- Middle of three concentric shafts in a robot's forearm: 2.4 N m at 3,600 rpm, from a gear at the elbow to a bevel gear in the wrist. Positions in millimetres behind the wrist centre.
- Wrist: bevel gear, 15 mm bore, 3 mm keyway 1.75 mm deep, 25 to 42, held by a circlip at 25; bearings 15 × 24 × 5 at 42 and 112; oil seal on 15 mm at 47.5.
- Elbow: oil seal on 15 mm at 897.5, flanged bearing 15 × 21 × 4 at 901, gear with 15 mm bore and 3 mm keyway 1.75 mm deep from 905 to 921. A circlip at 921 bears on a wave spring in the gear's back, which gives 1 mm each way.
- Outside: a tube that turns separately, 21.0 mm bore from 172 to 297, then 20.2 mm, and 21.0 mm again from 897.5 to its end at 905, where it holds the elbow's seal and bearing.
- Inside: a 7.75 mm steel rod in a PTFE sleeve 10 mm across, with an 8 mm bore; at both ends a flanged bearing and a seal, 11 mm outside.
- It must be fixed lengthways at the wrist and free at the elbow.
- Yearly need: 300.

Whirling decides this shaft. Supported only at wrist and elbow, a 15 mm tube over 784 mm whirls near 3,600 rpm when empty. The rod and its sleeve lean on it and add 0.43 kg/m to its own 0.74, which brings that down to about 2,850 rpm, below the speed at which it runs. A thin ball bearing pressed on at 290 rides inside the outer tube and cuts the free span to 607 mm, which lifts that to about 4,750 rpm, a third above its running speed.

The stock is drawn 42CrMo4 tube, 15.875 × 2.8 mm, sawn to 901.5 mm. It is ground to 15 mm at its seats, with a 15.8 mm collar from 117 to 290 against which the bearings are pressed. Behind that it is 14.99 mm, so bearing and gear slide on at the elbow.

It is nitrided at the seal lands for the lips to run on; the keyed ends stay soft. The key seats leave 1 mm of wall, while torque brings under 5 MPa of shear in the tube. Both ends are ground inside to 11 mm for the rod's bearings and seals.

The model, in CadQuery:

```python
"""A5 shaft."""

import cadquery as cq

FOREARM = 860
TIGHT = 0.008
SLIDE = 0.01
BEARINGS = {"677": (7, 11, 3), "6702": (15, 21, 4)}  # ISO 15
FLANGES = {"677": (12.2, 0.6)}  # of the flanged kinds, MF117 and F6702
CIRCLIPS, GROOVE_UNDER = {15: (14.3, 1)}, 0.04  # DIN 471: groove, thickness; the grooves are cut inside their minus tolerance
SEALS = {"A6 shaft": (7, 11, 2)}  # shaft, bore, width
KEYS = {15: (3, 10, 1.4)}  # DIN 6885 keys: width, length, depth in the shaft
WRIST_FACE = 12
SPURS = {"A5": dict(rear=-61, shaft=15), "A6": dict(rear=-80, shaft=7)}
WHEEL_NOSE, WHEEL_KEY = 4, 9
REAR_BEARINGS = {"A6": "677"}
SHAFTS = {"A5": dict(stock=15.875, wall=2.8, front=22.5, rear=FOREARM + 64, key=34, seat=117)}
COLLAR_D, STEADY, STEADY_Z = 15.8, "6702", 290
BORE_LEAD = 0.5
LARGE_MITRE = dict(front=25)


def spun(points):
    """The solid that an outline of (diameter, z) sweeps about Z."""
    return cq.Workplane("XZ").polyline([(d / 2, z) for d, z in points]).close().revolve(360, (0, 0), (0, 1))


def steps(start, *rest):
    """An outline from a first z and then (diameter, z where it ends) for each step."""
    return [point for (d, z), before in zip(rest, (start, *(z for _, z in rest))) for point in ((d, before), (d, z))]


def groove(shaft, z, way):
    """A circlip groove that starts at z and lies that way from it."""
    d, width = CIRCLIPS[shaft][0] - GROOVE_UNDER, CIRCLIPS[shaft][1] + 0.1
    z0 = min(z, z + way * width)
    return cq.Workplane("XY", origin=(0, 0, z0)).circle(shaft / 2 + 1).circle(d / 2).extrude(width)


def keyseats(shaft, *places):
    width, length, depth = KEYS[shaft]
    return (
        cq.Workplane("YZ", origin=(shaft / 2 - depth, 0, 0))
        .pushPoints([(0, z) for z in places])
        .slot2D(length, width, 90)
        .extrude(depth + 0.5)
    )


def wheel_back(axis):
    return FOREARM - SPURS[axis]["rear"]


def rear_seats(axis):
    """Where the seal and the bearing at a wrist shaft's rear end begin."""
    bearing_z = wheel_back(axis) - WRIST_FACE - WHEEL_NOSE - BEARINGS[REAR_BEARINGS[axis]][2]
    return bearing_z - SEALS[f"{axis} shaft"][2] - 0.5, bearing_z


def tube_seat(axis, inside, end):
    """In that end of a tube: a shoulder for the flange of the next shaft's bearing, a lead-in, and the seat of the bearing and of the seal behind it."""
    shaft, code = SHAFTS[axis], REAR_BEARINGS[inside]
    (flange, thick), d = FLANGES[code], BEARINGS[code][1] - TIGHT
    deep = shaft["rear"] - rear_seats(inside)[0]
    outline = [*steps(0, (flange + 0.2, thick)), (d + 0.6 * BORE_LEAD, thick), *steps(thick + BORE_LEAD, (d, deep))]
    way = 1 if end == "front" else -1
    return spun([(d, shaft[end] + way * z) for d, z in [(0, 0), *outline, (0, deep)]])


shaft, d = SHAFTS["A5"], SPURS["A5"]["shaft"]
front, rear, back = shaft["front"], shaft["rear"], wheel_back("A5")
outline = steps(
    front,
    (d + TIGHT, shaft["seat"]),
    (COLLAR_D, STEADY_Z),
    (d + TIGHT, STEADY_Z + BEARINGS[STEADY][2]),
    (d - SLIDE, rear),
)

# A drawn tube, ground to that outline, with a key seat at each end
tube = spun([(0, front), *outline, (0, rear)]).faces("<Z or >Z").edges().chamfer(0.3)
bore = cq.Workplane("XY", origin=(0, 0, front)).circle(shaft["stock"] / 2 - shaft["wall"]).extrude(rear - front)
tube = (
    tube.cut(bore)
    .cut(keyseats(d, shaft["key"], back - WHEEL_KEY))
    .cut(groove(d, back, 1))
    .cut(groove(d, LARGE_MITRE["front"], -1))
)
for end in ("front", "rear"):
    tube = tube.cut(tube_seat("A5", "A6", end))

result = tube
```
